Closing the underside of a small servo, this cover also houses its control board; heights count from the cover's outer bottom face. It meets a 40.5 x 20.2 mm case at 5.7 mm, whose lip stands 0.75 mm inside the outline and reaches down to 4.9 mm, as do the columns round its screw holes, and it takes the heads (3.4 mm across, 1.5 high) of four 2 x 32 mm screws at ±17.7 and ±7.5 mm from the centre, whose tips must stand at 33.8 mm. The board, 30.8 x 16.4 x 0.8 mm, hangs with its underside at 3.15 mm and needs 1.5 mm clear beneath; a soft grommet with a 5.4 x 2.9 mm neck leaves one end at 4.6 mm, and 50,000 covers are needed a year.

The screw tips fix the head seats: 33.8 − 32 = 1.8 mm up. Recesses of that depth, open to the corners, hide the 1.5 mm heads and need no side action in the tool. The cover is injection moulded in PA6-GF30, like any thin, stiff tray at this volume.

A 1.2 mm floor leaves 1.95 mm under the board. Over each screw recess the plastic rises to 3.0 mm, which keeps it 1.2 mm thick and makes a ledge 0.15 mm below the board's corners. The 1.5 mm is missing there, so the board has to stay bare beneath over 1.5 x 4.5 mm at each corner. Round the screw the plastic rises on to 4.9 mm, where the case's column stands on it, so the clamping load goes through 3.1 mm.

The rim is rebated for the lip with 0.05 mm of play, so the seam locates itself and dust has to turn a corner. The end wall has an open notch 5.2 mm wide; it squeezes the grommet's neck by 0.2 mm in width. The gate sits in a dimple in the floor, so its pip doesn't stand proud.

The model, in CadQuery:

```python
"""Bottom cover."""

import math
import cadquery as cq

CASE_L, CASE_W, CORNER_R = 40.5, 20.2, 0.5
DRAFT = 0.5
BEVEL_Z, BEVEL_IN = 3.4, 1.4
LOWER_SEAM = 5.7
SCREW_X = 17.7
SCREW_Y = 7.5
RECESS_R = 2.6
RECESS_Z = 1.8
DIMPLE_X, DIMPLE_D, DIMPLE_DEPTH, PIP_D = 1, 2.8, 0.4, 1.2
LIP_IN = 0.75
LIP_PLAY = 0.05
WALL = 1.3
FLOOR = 1.2
LIP_FOOT = 4.9
COLUMN_R = 1.95
SCREW_HOLE = 2.3
ROOT_R = 0.4
BOARD_T = 0.8
BOARD_Z = 3.15
BOARD_TOP, BOARD_PLAY = BOARD_Z + BOARD_T, 0.15  # the play is the gap between the board and the ledges under its corners
CORE_D = 1.3
LEAD_Z = BOARD_TOP + CORE_D / 2
NOTCH = (5.2, 2.6)


def lean(height, angle=DRAFT):
    """How far a drafted wall moves in over a height."""
    return height * math.tan(math.radians(angle))


def case_plan(z, inset=0):
    """Length, width and corner radius of the case, which is widest at the lower seam."""
    off = lean(abs(z - LOWER_SEAM)) + inset
    return CASE_L - 2 * off, CASE_W - 2 * off, CORNER_R


def case_section(z, inset=0):
    """The case's rounded outline at a height."""
    length, width, radius = case_plan(z, inset)
    return cq.Sketch().rect(length, width).vertices().fillet(radius).moved(cq.Location((0, 0, z)))


def pad_places(radius):
    """Centres of four square pads, 6 radii wide, that reach round the case screws."""
    x, y = SCREW_X + 2 * radius, SCREW_Y + 2 * radius
    return [(sx * x, sy * y) for sx in (-1, 1) for sy in (-1, 1)]


def corner_pads(radius, height):
    """Four pads, round about the case screws and open to the corners."""
    return (
        cq.Workplane("XY")
        .pushPoints(pad_places(radius))
        .rect(6 * radius, 6 * radius)
        .extrude(height)
        .edges("|Z")
        .fillet(radius)
    )


def tray_section(z, inset, radius):
    """The inside of the case at a height, less the pads about the screws."""
    length, width, _ = case_plan(z, inset)
    x, y = SCREW_X - radius + 0.01, SCREW_Y - radius + 0.01
    return (
        cq.Sketch()
        .rect(length, width)
        .push(pad_places(radius))
        .rect(6 * radius, 6 * radius, mode="s")
        .reset()
        .vertices(cq.selectors.BoxSelector((-x, -y, -1), (x, y, 1)))
        .fillet(radius)
        .moved(cq.Location((0, 0, z)))
    )


def screw_places():
    return [(sx * SCREW_X, sy * SCREW_Y) for sx in (-1, 1) for sy in (-1, 1)]


def bottom_cover_skin():
    skin = (
        cq.Workplane("XY")
        .placeSketch(case_section(0, BEVEL_IN), case_section(BEVEL_Z), case_section(LOWER_SEAM))
        .loft(ruled=True)
        .cut(corner_pads(RECESS_R, RECESS_Z))
    )
    # Dimple that hides the gate's pip
    dimple = cq.Workplane(
        obj=cq.Solid.makeCone(
            DIMPLE_D / 2, DIMPLE_D / 2 - DIMPLE_DEPTH, DIMPLE_DEPTH, pnt=cq.Vector(DIMPLE_X, 0, 0)
        )
    )
    pip = cq.Workplane("XY", origin=(DIMPLE_X, 0, 0)).circle(PIP_D / 2).extrude(DIMPLE_DEPTH)
    return skin.cut(dimple).union(pip)


skin, ledge = bottom_cover_skin(), BOARD_Z - BOARD_PLAY

# Tray, with a ledge for the board over each screw recess
tray = (
    cq.Workplane("XY")
    .placeSketch(
        *[
            tray_section(z, WALL + BEVEL_IN * (ledge - z) / BEVEL_Z, RECESS_R + FLOOR)
            for z in (FLOOR, ledge)
        ]
    )
    .loft(ruled=True)
    .faces("<Z")
    .edges()
    .fillet(ROOT_R)
)
board_space = (
    cq.Workplane("XY")
    .placeSketch(tray_section(ledge, WALL, COLUMN_R))
    .extrude(LIP_FOOT - ledge)
)

# Rebate for the middle case's lip
length, width, radius = case_plan(LOWER_SEAM, LIP_IN - LIP_PLAY)
rebate = (
    cq.Workplane("XY", origin=(0, 0, LIP_FOOT))
    .rect(length, width)
    .extrude(LOWER_SEAM - LIP_FOOT)
    .edges("|Z")
    .fillet(radius)
)

screw_hole = cq.Solid.makeCone(
    SCREW_HOLE / 2 - lean(LIP_FOOT - RECESS_Z),
    SCREW_HOLE / 2,
    LIP_FOOT - RECESS_Z,
    pnt=cq.Vector(0, 0, RECESS_Z),
)
screw_holes = (
    cq.Workplane("XY").pushPoints(screw_places()).eachpoint(lambda loc: screw_hole.moved(loc))
)

# Lower half of the grommet's notch
notch = (
    cq.Workplane("YZ", origin=(-CASE_L / 2, 0, LEAD_Z + NOTCH[1] / 2))
    .rect(NOTCH[0], 2 * NOTCH[1])
    .extrude(WALL + 0.2)
    .edges("|X")
    .fillet(0.6)
)

result = skin.cut(tray).cut(board_space).cut(rebate).cut(screw_holes).cut(notch)
```
